A lineman must see at a glance that a power fuse has blown. This small part is pushed out of the fuse's end cap by the rod that the fuse releases. Distances count inward from the cap's outer end face.

- Cap: a 6.2 mm hole on the axis, 38 mm long, opening into a space 21.2 mm in diameter.
- Rod: its flat end starts at 186 mm and moves outward along the axis. A spring still pushes it outward at 40 mm.
- Before the fuse blows, nothing may stand out of the cap.
- Afterwards at least 25 mm must show, in a strong colour, and the part must not fly out.
- A drop of sealant holds it until then.
- 9,000 a year; outdoor temperatures.

A pin with a head does it all: the shank slides through the cap, and the head stops it inside. The shank is 6 mm, loose enough in its 6.2 mm hole not to jam after years of standing still. The head is 10 mm across and 2 mm thick, too big for the hole and free in the space behind it.

The length follows from what must show. With 68 mm overall, 66 are shank; 38 stay in the cap, so 28 mm stand out. At rest the outer end is flush. The inner end then lies at 68 mm, where the rod strikes it, and it comes to rest at 40 mm with the spring still pushing.

Aluminium is light, so the blow moves it easily, and it takes a red anodised colour that doesn't flake as it slides. At 9,000 a year, heading from wire forms the pin with almost no waste.

CAD program (build123d, mm):

```python
"""Fuse target. The freed arcing rod drives it out of the cap, as far as its head.
z = 0 is the head's inner end, and +z points outward; at rest the cap's outer end face is at z = 68."""

import math
from build123d import *

TARGET_D = 6
TARGET_L = 68
TARGET_HEAD = (10, 2)


def outline(points):
    """A closed sketch through (u, v) or (u, v, corner radius)."""
    corners = []
    for k, p in enumerate(points):
        here, radius = Vector(*p[:2]), p[2] if len(p) > 2 else 0
        a, b = ((Vector(*q[:2]) - here).normalized() for q in (points[k - 1], points[(k + 1) % len(points)]))
        half = math.radians(a.get_angle(b)) / 2
        run = radius / math.tan(half)
        corners.append((here + a * run, here + (a + b).normalized() * (radius / math.sin(half) - radius), here + b * run) if radius else (here,))
    edges = []
    for this, following in zip(corners, corners[1:] + corners[:1]):
        if len(this) == 3:
            edges.append(Edge.make_three_point_arc(*this))
        if (following[0] - this[-1]).length > 1e-6:
            edges.append(Edge.make_line(this[-1], following[0]))
    return Face(Wire(edges))


def turned(points, mode=Mode.ADD):
    """Revolves a profile drawn in (radius, z)."""
    revolve(Plane.XZ.location * outline(points), Axis.Z, mode=mode)


def stepped(start, *steps, bore=0):
    """The profile of a round piece: from start, each step is (diameter, the z at which it ends)."""
    points, z = [(bore / 2, start)], start
    for d, end in steps:
        points += [(d / 2, z), (d / 2, end)]
        z = end
    return points + [(bore / 2, z)]


def chamfered(points, size=0.5):
    """The profile with its outer corners broken, but for those on the axis and at grooves and small steps."""
    out = []
    for k, p in enumerate(points):
        a, b = (Vector(*q) - Vector(*p) for q in (points[k - 1], points[(k + 1) % len(points)]))
        outer = p[0] > 0 and a.cross(b).Z < 0 and min(a.length, b.length) > 2.2 * size
        out += [tuple(Vector(*p) + side.normalized() * size)[:2] for side in (a, b)] if outer else [p]
    return out


def shaft(start, *steps, bore=0):
    turned(chamfered(stepped(start, *steps, bore=bore)))


with BuildPart() as target:
    shaft(0, TARGET_HEAD, (TARGET_D, TARGET_L))

result = target.part
```
